- Passes a finger's push through a lid to a tiny switch on a circuit board.
- Datum: top of the switch's plunger at rest, Z up.
- Plunger: 1.5 diameter, 0.25 travel, 1.5 N.
- Lid: underside at Z 2.35, outer face at Z 3.55. Its hole is 3.2 wide, with a finger dish 0.4 deep round it.
- The button must not fall out, and the lid must never hold the plunger down: 0.3 of free play at rest.
- It drops in from inside before the lid goes on.
- Dry, dusty halls, up to 50 °C.
- 5,000 a year.

Losing the button or jamming the switch are the two things to avoid, and one rim deals with both. It is 4.4 mm wide, too large for the 3.2 mm hole. Its upper face lies at Z 2.05, which leaves 0.3 mm to the lid.

The stem is 3 mm in diameter and runs with 0.1 mm of play all round. It ends at Z 3.55, level with the lid, so it can't be pushed by something flat that lies on the unit; a finger reaches it in the dish.

Below the rim a short foot tapers to 2.4 mm. That still covers the whole 1.5 mm plunger if the button sits off centre.

Polyamide slides well on the lid and stands the small load. The piece is moulded, parted and gated at the rim, which keeps the marks off the sliding stem.

The model, in FreeCAD:

```python
"""Teach button. It stands on the tact switch; its rim keeps it in the lid."""

import FreeCAD as App
import Part
from FreeCAD import Vector

SWITCH_WALL = 1.2
LID_TOP_Z = 21.3
PLUG_Z = 15.3
BUTTON_D = 3
TACT_H = 1.6
BOARD_T = 0.8
BOARD_Z = PLUG_Z + 0.05
BUTTON_H = LID_TOP_Z - BOARD_Z - BOARD_T - TACT_H
BUTTON_FREE, BUTTON_RIM_D, BUTTON_RIM_T = 0.3, 4.4, 0.9  # the lid never holds the tact switch down
BUTTON_RIM_Z = BUTTON_H - SWITCH_WALL - BUTTON_FREE - BUTTON_RIM_T

seat_z = BUTTON_RIM_Z + BUTTON_RIM_T

foot = Part.makeCone(BUTTON_D / 2 - 0.3, BUTTON_D / 2, BUTTON_RIM_Z)
rim = Part.makeCylinder(BUTTON_RIM_D / 2, BUTTON_RIM_T, Vector(0, 0, BUTTON_RIM_Z))
stem = Part.makeCylinder(BUTTON_D / 2, BUTTON_H - 0.2 - seat_z, Vector(0, 0, seat_z))
tip = Part.makeCone(BUTTON_D / 2, BUTTON_D / 2 - 0.2, 0.2, Vector(0, 0, BUTTON_H - 0.2))

result = foot.multiFuse([rim, stem, tip]).removeSplitter()
Part.show(result)
```
